Design the motor-side half of a chair actuator's gearbox. Datum: the screw's axis at the front face; x runs inward, y toward the motor, z up. The other half meets it at y = 0.

- Bearing 6200, 30 × 9 mm, from x 49.4: 800 N either way, shared by both halves. Behind it, a 15 mm washer and a screw's head reach x 62.4.
- Worm wheel, 33.7 mm across, at x 36.6; steady its 18 mm front hub.
- Motor, 55 mm, on x 37.3, z 19.7: face at y 32, spigot 22 × 2, two M4 threads 34 apart on a line tilted 15°.
- Round the motor's shaft, at y 25.5 to 27.5, a brake ring, 16.8 mm, with two 3 mm lugs 24.4 across. It must slide but not turn. Behind it, from y 17, sits its 16.5 mm spring. The 11 mm worm passes through both.
- Rail cap flange, 41.6 mm wide, z −18 to 25.5, x 11.5 to 14.3. The cap's collar, 39.4 mm wide, z −15.5 to 23, with 6 mm corners, ends flush with the front face.
- One M6 chair bolt from below at x 57.2, y 25.5, z −35.5.
- Seven 3.9 mm tapping screws come through the other half and reach y 11.5, at x 7.5, z 26.7 and −20; x 37.3, z 41.8; x 45.5 and 62.3, z ±14.4. That half has two 2.76 mm dowel holes at x 3, z 27.5 and −20.5.
- Wires: the motor's leads leave its face at x 45.3, z 35.7, with a 6 × 3.8 mm plug. Two couplers, together 21.2 mm wide and 5.4 mm high, lie across the joint at x 23 to 33, z 34.2. The handset lead's strain relief, 7.4 mm with a 5.6 mm neck, leaves the skin at x 57.3, z 40.1, rising 12°.

Greased, indoors; 100,000 a year.

Half of 800 N, a bearing and a motor all meet in this part, so I mould it in PA6-GF30 and let the mould form every seat. Walls are 2.5 mm, and everything inside draws from the joint at y = 0. Only the front screws sit in solid blocks, 8 to 9 mm high, above and below the rail cap. These set last and would sink. The 3.7 mm wall that joins them sets too early to feed one from the other, so the mould must have a gate into each.

Ribs before and behind the bearing trap its outer ring. The front shoulder is open to 24 mm and the ring's edge is rounded by 0.6 mm, so half the ring bears on π/8 × (28.8² − 24²) = 100 mm²: 400 N give 4.0 MPa. A rib with an 18.1 mm saddle steadies the hub, and a 3.4 mm groove holds the cap's flange.

On the back, a ribbed ring carries the motor, with a 22.06 mm bore for its spigot. Below that bore is a well for the brake, with two slots 0.2 mm clear of the lugs all round. They run out toward the motor, so the ring drops in from there and can follow its wear.

The foot has a straight 8.1 mm hole for a heat-set M6 insert. A slide from below forms it, with pockets round it that keep the walls even.

CAD program (build123d, mm):

```python
"""Gearbox base, from the brief's datum: X is the brief's x, Y its z, and Z its -y, so the motor is at -Z.

It is built toward +Z and mirrored at the end.
"""

from functools import cache
from math import cos, radians, sin, tan
from build123d import *

DRAFT, FINE_DRAFT = 1, 0.6
WALL, RIB = 2.5, 2
RAIL_R = 4
BEARING_X = 49.4
BEARING_D = 30
BEARING_W = 9
HUB_D = 18
WORM_ROOM = 12
BRAKE_D = 16.8
BRAKE_T = 2
BRAKE_Y = 27.5
LUG_W, LUG_R, BRAKE_PLAY = 3, 12.2, 0.2
SPRING_L = 8.5
SPRING_Y = BRAKE_Y - BRAKE_T - SPRING_L
MOTOR_X, MOTOR_Z = 37.3, 19.7
CROWN_R, BOX_BOTTOM, SHOULDER, BOX_HALF = 28.6, -24.9, 31.3, 23.5
BOX_REAR = MOTOR_X + CROWN_R
BOX_CORNER, BOX_EDGE = 3, 1.5
FLOOR = BOX_HALF - WALL
FRONT_X, MID_X, REAR_X, STRADDLE = 7.5, 45.5, 62.3, 14.4
COVER_SCREWS = [(FRONT_X, 26.7), (FRONT_X, -20), (MOTOR_X, 41.8), *[(x, z) for x in (MID_X, REAR_X) for z in (STRADDLE, -STRADDLE)]]
BOSS_D = 7.4
PILOT_D = 3.3
SHORT_PILOT = 14
DOWELS, DOWEL_D, DOWEL_L = [(3, 27.5), (3, -20.5)], 2.6, 3
GROOVE_X0, GROOVE_X1, KEEPER_LOW, KEEPER_HIGH = 11.2, 14.6, -11, 20.5  # groove for the cap's flange
SADDLE_X, SHELF_Z = 26, 28  # ribs round the gear chamber
SHOULDER_BORE, END_ROOM_D, BEARING_PLAY = 24, 16.5, 0.1
FOOT_X, FOOT_Y, FOOT_D, FOOT_TOP, FOOT_BOTTOM = 57.2, 25.5, 21, -20, -35.5
GUSSET_X, GUSSET_TOP, FOOT_WEB = 50.3, -12.3, 13
INSERT_D, INSERT_L, INSERT_HOLE_L, INSERT_BOSS_D = 8.1, 10, 11.5, 14  # M6 heat-set inserts for the chair's bolts
MOTOR_Y = 32
SPIGOT_D = 22
SPIGOT_L = 2
MOTOR_BOLT_R = 17
MOTOR_BOLT_ANGLE = 15
MOTOR_BOLTS = [(MOTOR_X + r * cos(radians(MOTOR_BOLT_ANGLE)), MOTOR_Z + r * sin(radians(MOTOR_BOLT_ANGLE))) for r in (-MOTOR_BOLT_R, MOTOR_BOLT_R)]
LEADS_X, LEADS_Z, LEADS_W, LEADS_H = 45.3, 35.7, 7.4, 5.4  # where the motor's leads come out, and the window that passes their plug
CAP_HALF, CAP_TOP, CAP_BOTTOM, CAP_R = 19.7, 23, -15.5, 6
WAY_PITCH = 3
RELIEF_AT = (57.3, 40.1)
RELIEF_ANGLE = 12
RELIEF_BODY = 7.4
RELIEF_RIB = -7
RELIEF_NECK = 5.6
COUPLER_H = 5.4
COUPLER_WALL = 0.8
COUPLER_Z = SHELF_Z + RIB + 4.2
HANDSET_WAYS, MOTOR_WAYS = 4, 2
HANDSET_W, MOTOR_W = (ways * WAY_PITCH + 2 * COUPLER_WALL for ways in (HANDSET_WAYS, MOTOR_WAYS))
ON_FLOOR = (Align.CENTER, Align.CENTER, Align.MIN)


def slope(length, angle=FINE_DRAFT):
    """What a face draws in over that length."""
    return length * tan(radians(angle))


def drafted(sketch, depth, angle, plane=Plane.XY):
    """The sketch as a solid that stands on the plane and narrows by the draft angle."""
    prisms = []
    for face in sketch.faces():
        with BuildPart() as prism:
            extrude(face, amount=depth, dir=(0, 0, 1))
            draft(prism.faces().filter_by(Plane.XY, reverse=True), Plane.XY, angle)
        prisms.append(prism.solid().moved(plane.location))
    return Part(prisms)


def softened(sketch, radius):
    """The sketch with its pointed corners rounded, so that the steel which forms it has no knife edges."""
    with BuildSketch() as area:
        for face in sketch.faces():
            add(Face(face.outer_wire().offset_2d(-radius).offset_2d(radius)))
    return area.sketch


def patch(u0, u1, v0, v1, radius=0):
    """A rectangle given by its sides."""
    with BuildSketch() as area:
        with Locations(((u0 + u1) / 2, (v0 + v1) / 2)):
            if radius:
                RectangleRounded(abs(u1 - u0), abs(v1 - v0), radius)
            else:
                Rectangle(abs(u1 - u0), abs(v1 - v0))
    return area.sketch


def outline(*corners):
    """A polygon; a third number rounds its corner."""
    with BuildSketch() as area:
        Polygon(*[c[:2] for c in corners], align=None)
        for u, v, radius in (c for c in corners if len(c) == 3):
            fillet(area.vertices().sort_by_distance((u, v, 0))[0], radius)
    return area.sketch


def both_sides(*corners):
    """An outline that is symmetric about the upright axis, from the corners of its right half."""
    return outline(*corners, *[(-c[0], *c[1:]) for c in reversed(corners) if c[0]])


def turned(*corners, axis=Axis.Z):
    """A solid of revolution from (radius, place along the axis) corners."""
    plane = Plane(origin=axis.position, x_dir=Plane(axis.position, z_dir=axis.direction).x_dir, z_dir=axis.direction)
    with BuildPart() as body:
        with BuildSketch(Plane.XZ):
            add(outline(*corners))
        revolve(axis=Axis.Z)
    return body.part.moved(plane.location)


def brake_outline(gap=0):
    """A disc with two lugs."""
    with BuildSketch() as shape:
        Circle(BRAKE_D / 2 + gap)
        RectangleRounded(2 * (LUG_R + gap), LUG_W + 2 * gap, 0.6)
        fillet([corner for corner in shape.vertices() if abs(corner.X) < BRAKE_D / 2 + gap], 0.5)
    return shape.sketch


SCREW_AXIS = Axis.X
UNDER_FOOT = Plane((0, FOOT_BOTTOM, 0), x_dir=(1, 0, 0), z_dir=(0, 1, 0))
RELIEF_PLACE = Location((*RELIEF_AT, 0), (0, 0, RELIEF_ANGLE))


def gearbox_outline(inset=0):
    with BuildSketch() as shape:
        add(outline((inset, BOX_BOTTOM + inset, BOX_CORNER - inset / 2), (BOX_REAR - inset, BOX_BOTTOM + inset, BOX_CORNER - inset / 2),
                    (BOX_REAR - inset, MOTOR_Z), (MOTOR_X, SHOULDER - inset), (inset, SHOULDER - inset, BOX_CORNER - inset / 2)))
        with BuildSketch():
            with Locations((MOTOR_X, MOTOR_Z)):
                Circle(CROWN_R - inset)
            add(patch(0, 2 * MOTOR_X, MOTOR_Z, MOTOR_Z + 2 * CROWN_R), mode=Mode.INTERSECT)
        fillet(shape.vertices().sort_by_distance((MOTOR_X - CROWN_R + 2 * inset + 2, SHOULDER - inset, 0))[0], 1.5)
    return shape.sketch


@cache
def gearbox_skin():
    """The outside that both halves share, without the foot."""
    with BuildPart() as skin:
        add(drafted(gearbox_outline(), BOX_HALF, DRAFT))
        fillet(skin.faces().sort_by(Axis.Z)[-1].edges(), BOX_EDGE)
    return skin.part


def gearbox_foot():
    """A round boss on a web, under a pad that runs back to the joint face."""
    r, lean = FOOT_D / 2, slope(FOOT_Y)
    with BuildSketch() as plan:
        with Locations((FOOT_X, FOOT_Y)):
            Circle(r)
        add(patch(FOOT_X - FOOT_WEB / 2, FOOT_X + FOOT_WEB / 2, -1, FOOT_Y))
    with BuildPart() as foot:
        with BuildSketch(Plane.XZ.offset(-BOX_BOTTOM)):
            add(outline((FOOT_X - r - lean, 0), (FOOT_X + r + lean, 0), (FOOT_X + r, FOOT_Y), (FOOT_X - r, FOOT_Y)))
            with Locations((FOOT_X, FOOT_Y)):
                Circle(r)
        extrude(amount=FOOT_D, dir=(0, 1, 0))
        with BuildSketch(Plane.ZY):
            add(outline((0, BOX_BOTTOM), (FOOT_Y + r, BOX_BOTTOM), (FOOT_Y + r, FOOT_TOP), (0, FOOT_TOP + slope(FOOT_Y + r))))
        extrude(amount=2 * BOX_REAR, dir=(1, 0, 0), mode=Mode.INTERSECT)
        add(drafted(plan.sketch, BOX_BOTTOM - FOOT_BOTTOM, DRAFT, Plane.XZ.offset(-BOX_BOTTOM)))
        split(bisect_by=Plane.XY)
    return foot.part


def gearbox_rooms():
    """The pockets between the ribs and bosses, at the joint face."""
    thrust, back = BEARING_X + 0.3, BEARING_X + BEARING_W - 0.3  # the seat is sunk square into both ribs
    with BuildSketch() as rooms:
        add(gearbox_outline(WALL))
        with BuildSketch(mode=Mode.SUBTRACT):
            add(patch(0, GROOVE_X0, BOX_BOTTOM, SHOULDER))  # round the rail cap
            add(patch(GROOVE_X1, GROOVE_X1 + RIB, BOX_BOTTOM, KEEPER_LOW))  # keepers behind its flange
            add(patch(GROOVE_X1, GROOVE_X1 + RIB, KEEPER_HIGH, MOTOR_Z + CROWN_R))
            add(patch(0, GROOVE_X1, SHOULDER - WALL - 0.2, MOTOR_Z + CROWN_R))
            add(patch(SADDLE_X, SADDLE_X + RIB, BOX_BOTTOM, MOTOR_Z + CROWN_R))  # saddle, and wall between wires and gears
            add(patch(SADDLE_X, thrust, SHELF_Z, SHELF_Z + RIB))  # shelf over the worm
            add(patch(thrust - WALL, thrust, BOX_BOTTOM, SHELF_Z + RIB))  # thrust ribs either side of the bearing
            add(patch(back, back + WALL, -STRADDLE, STRADDLE))
            for z in (-BEARING_D / 2 - 0.7, 0, BEARING_D / 2 + 0.7):  # cradle
                add(patch(thrust, BOX_REAR, z - WALL / 2, z + WALL / 2))
            with Locations(RELIEF_PLACE):  # grips the strain relief
                add(patch(RELIEF_RIB - RIB / 2, RELIEF_RIB + RIB / 2, -5.5, 10))
            with Locations(*COVER_SCREWS[2:]):
                Circle(BOSS_D / 2)
            x, z = COVER_SCREWS[2]
            add(patch(x - BOSS_D / 2, x + BOSS_D / 2, z, z + BOSS_D))
            for x, z in COVER_SCREWS[3:]:
                add(patch(x, x + BOSS_D / 2, z - BOSS_D / 2, z + BOSS_D / 2))
        with Locations((MOTOR_X, MOTOR_Z)):  # the boss beside the worm is hollowed to clear it
            Circle(WORM_ROOM / 2 + slope(FLOOR))
    return softened(rooms.sketch, 0.8)


def cap_outline(gap=0, lean=0, radius=CAP_R):
    """The rail cap's collar, across the track."""
    top, bottom, y = CAP_TOP + gap, CAP_BOTTOM - gap, CAP_HALF + gap
    return both_sides((0, bottom - lean), (y, bottom, radius + gap), (y, top, radius + gap), (0, top + lean))


def insert_hole(depth):
    """The insert's catalogue hole: straight, with a lead-in."""
    r = INSERT_D / 2
    return turned((0, 0), (r + 0.3, 0), (r, 0.3), (r, INSERT_L), (r - slope(depth - INSERT_L, 3), depth), (0, depth))


def foot_cores():
    """What the slide under the foot forms: the insert's hole, and the pockets round it that keep the walls even."""
    with BuildSketch() as pockets:
        with Locations((FOOT_X, -FOOT_Y)):
            Circle(FOOT_D / 2 - RIB + 0.3)
            Circle(INSERT_BOSS_D / 2, mode=Mode.SUBTRACT)
            for angle in (45, -45):
                Rectangle(FOOT_D, RIB, rotation=angle, mode=Mode.SUBTRACT)
    with BuildPart() as cores:
        outermost, *others = pockets.faces().sort_by(Axis.Y)
        add(drafted(Sketch(others), BOX_BOTTOM - FOOT_BOTTOM, DRAFT, UNDER_FOOT))
        add(drafted(outermost, FOOT_TOP - FOOT_BOTTOM - 1, DRAFT, UNDER_FOOT))
        with Locations(UNDER_FOOT * Location((FOOT_X, -FOOT_Y, 0))):
            add(insert_hole(INSERT_HOLE_L))
    return cores.part


def web_core():
    """Hollows the foot's web from the joint face."""
    half = FOOT_WEB / 2 - WALL
    return drafted(patch(FOOT_X - half, FOOT_X + half, FOOT_BOTTOM + WALL, BOX_BOTTOM - 0.3, 1), FOOT_Y - FOOT_D / 2, DRAFT)


def gusset_core(rear):
    """Hollows the gusset from inside, back to x = rear."""
    return drafted(patch(GUSSET_X + WALL, rear, BOX_BOTTOM + WALL + 0.4, -STRADDLE - BOSS_D / 2 - 0.2, 1), FOOT_Y + 2 - FLOOR, DRAFT, Plane.XY.offset(FLOOR))


def gusset():
    """The ramp from a foot up to the face of its half."""
    reach = FOOT_Y + FOOT_D / 2
    with BuildPart() as ramp:
        with BuildSketch(Plane.ZY.offset(-GUSSET_X)):
            Polygon((FLOOR, FOOT_TOP - 1), (reach, FOOT_TOP - 1), (reach, FOOT_TOP), (BOX_HALF, GUSSET_TOP), (FLOOR, GUSSET_TOP), align=None)
        extrude(amount=FOOT_D, dir=(1, 0, 0))
        with BuildSketch(Plane.XZ.offset(-FOOT_TOP + 1)):
            with Locations((FOOT_X, FOOT_Y)):
                Circle(FOOT_D / 2)
            rear = BOX_REAR - BOX_EDGE
            add(outline((GUSSET_X, FLOOR), (rear, FLOOR), (rear - slope(reach - FLOOR, 3), reach), (GUSSET_X + slope(reach - FLOOR, 3), reach)), mode=Mode.INTERSECT)
        extrude(amount=FOOT_D, dir=(0, 1, 0), mode=Mode.INTERSECT)
    return ramp.part


@cache
def gearbox_half():
    """What cover and base have in common."""
    with BuildPart() as half:
        add(gearbox_skin())
        add(gearbox_foot())
        add(gusset())
        # pockets and cores
        add(drafted(gearbox_rooms(), FLOOR, FINE_DRAFT), mode=Mode.SUBTRACT)
        add([foot_cores(), web_core()], mode=Mode.SUBTRACT)
        # mouth for the rail cap; behind the front wall its corners are cored out
        for start, radius in ((-1, CAP_R), (RIB, RAIL_R)):
            with BuildSketch(Plane.ZY.offset(-start)):
                add(cap_outline(0.1, slope(CAP_HALF), radius))
            extrude(amount=GROOVE_X0 + 1 - start, dir=(1, 0, 0), mode=Mode.SUBTRACT)
        # saddle for the wheel's hub, seat for the bearing, room for the end screw
        saddle, shoulder, rear = HUB_D / 2 + 0.05, SHOULDER_BORE / 2, BEARING_X + BEARING_W + RIB + 1
        front, past = BEARING_X - BEARING_PLAY, BEARING_X + BEARING_W + BEARING_PLAY
        add(turned((0, SADDLE_X - 1), (saddle, SADDLE_X - 1), (saddle, SADDLE_X + RIB + 1), (0, SADDLE_X + RIB + 1), axis=SCREW_AXIS), mode=Mode.SUBTRACT)
        add(turned((0, MID_X + 1), (saddle + 1, MID_X + 1), (saddle + 1, front - 1.6), (shoulder, front - 0.5), (shoulder, front), (BEARING_D / 2, front), (BEARING_D / 2, past),
                   (shoulder, past), (END_ROOM_D / 2, rear), (END_ROOM_D / 2 - 1, BOX_REAR - WALL - 0.3), (0, BOX_REAR - WALL - 0.3), axis=SCREW_AXIS), mode=Mode.SUBTRACT)
        # notch for the two couplers
        add(drafted(patch(SADDLE_X - 1, SADDLE_X + RIB + 1, COUPLER_Z - COUPLER_H / 2 - 0.15, COUPLER_Z + COUPLER_H / 2 + 0.15), (HANDSET_W + MOTOR_W) / 2 + 0.1, FINE_DRAFT), mode=Mode.SUBTRACT)
        # half of the strain relief's bore
        with Locations(RELIEF_PLACE):
            add(turned((0, RELIEF_RIB - RIB), (RELIEF_NECK / 2, RELIEF_RIB - RIB), (RELIEF_NECK / 2, RELIEF_RIB + RIB / 2 + 0.1), (RELIEF_BODY / 2, RELIEF_RIB + RIB / 2 + 0.1),
                       (RELIEF_BODY / 2, 4), (0, 4), axis=Axis.X), mode=Mode.SUBTRACT)
    return half.part


ON_MOTOR = Location((MOTOR_X, MOTOR_Z, 0), (0, 0, MOTOR_BOLT_ANGLE))


def motor_seat():
    """A ring on the base's back, with a hub for the motor's spigot and two screw bosses; the motor hides its inside."""
    rise, start = MOTOR_Y - BOX_HALF, BOX_HALF - BOX_EDGE
    r = CROWN_R - slope(BOX_HALF, DRAFT)
    with BuildSketch() as pockets:
        with Locations(ON_MOTOR):
            Circle(r - WALL)
            Circle(SPIGOT_D / 2 + WALL, mode=Mode.SUBTRACT)
            Rectangle(2 * r, RIB, mode=Mode.SUBTRACT)
            Rectangle(RIB, 2 * r, mode=Mode.SUBTRACT)
            SlotCenterToCenter(2 * MOTOR_BOLT_R, BOSS_D + 1.6, mode=Mode.SUBTRACT)
    with BuildPart() as seat:
        with Locations((MOTOR_X, MOTOR_Z, start)):
            Cone(r - 0.1, r - 0.1 - slope(MOTOR_Y - start, DRAFT), MOTOR_Y - start, align=ON_FLOOR)
        add(drafted(mirror(pockets.sketch, Plane.XZ, mode=Mode.PRIVATE), rise, DRAFT, Plane((0, 0, MOTOR_Y), x_dir=(1, 0, 0), z_dir=(0, 0, -1))), mode=Mode.SUBTRACT)
        # the brake's well stands into the gear chamber
        with Locations(ON_MOTOR):
            well, low = BRAKE_D / 2 + BRAKE_PLAY + RIB, SPRING_Y - RIB
            add(turned((0, low), (well - 1, low), (well, low + 1), (well + slope(start - low, DRAFT), start), (0, start)))
    return seat.part


def motor_holes():
    """Spigot bore, the brake's well with slots for two lugs, screw holes and the window for the motor's plug."""
    spigot, step, well, slots = SPIGOT_D / 2 + 0.03, MOTOR_Y - SPIGOT_L - 0.3, BRAKE_D / 2 + BRAKE_PLAY, BRAKE_Y - BRAKE_T - 1
    with BuildPart() as holes:
        with Locations(ON_MOTOR):
            add(turned((0, SPRING_Y - RIB), (WORM_ROOM / 2 - 0.1, SPRING_Y - RIB), (WORM_ROOM / 2, SPRING_Y), (well - 0.15, SPRING_Y), (well - 0.05, slots), (well - 0.05, step),
                       (spigot, step), (spigot, MOTOR_Y - 0.5), (spigot + 0.5, MOTOR_Y), (0, MOTOR_Y)))
            add(drafted(brake_outline(BRAKE_PLAY), MOTOR_Y - slots, -FINE_DRAFT, Plane.XY.offset(slots)))
        with Locations(*[(x, z, FLOOR) for x, z in MOTOR_BOLTS]):
            Cone(2.2, 2.2 + slope(MOTOR_Y - FLOOR), MOTOR_Y - FLOOR, align=ON_FLOOR)
        with BuildSketch(Plane.XY.offset(FLOOR)):
            with Locations((LEADS_X, LEADS_Z)):
                RectangleRounded(LEADS_W, LEADS_H, 1)
        extrude(amount=WALL)
    return holes.part


with BuildPart() as base:
    add(gearbox_half())
    add(motor_seat())
    add([motor_holes(), gusset_core(REAR_X)], mode=Mode.SUBTRACT)
    for place in COVER_SCREWS:
        deep = SHORT_PILOT if place == (MID_X, STRADDLE) else FLOOR - 1
        with Locations(place):
            add(turned((0, 0), (PILOT_D / 2 + 0.5, 0), (PILOT_D / 2 + 0.05, 1), (PILOT_D / 2 + 0.05 - slope(deep - 1), deep), (0, deep)), mode=Mode.SUBTRACT)
    with Locations(*DOWELS):
        add(turned((0, 0), (0, -DOWEL_L), (DOWEL_D / 2 - 0.4, -DOWEL_L), (DOWEL_D / 2 - slope(DOWEL_L), 0.4 - DOWEL_L), (DOWEL_D / 2, 0)))
    mirror(about=Plane.XY, mode=Mode.REPLACE)

result = base.part
```
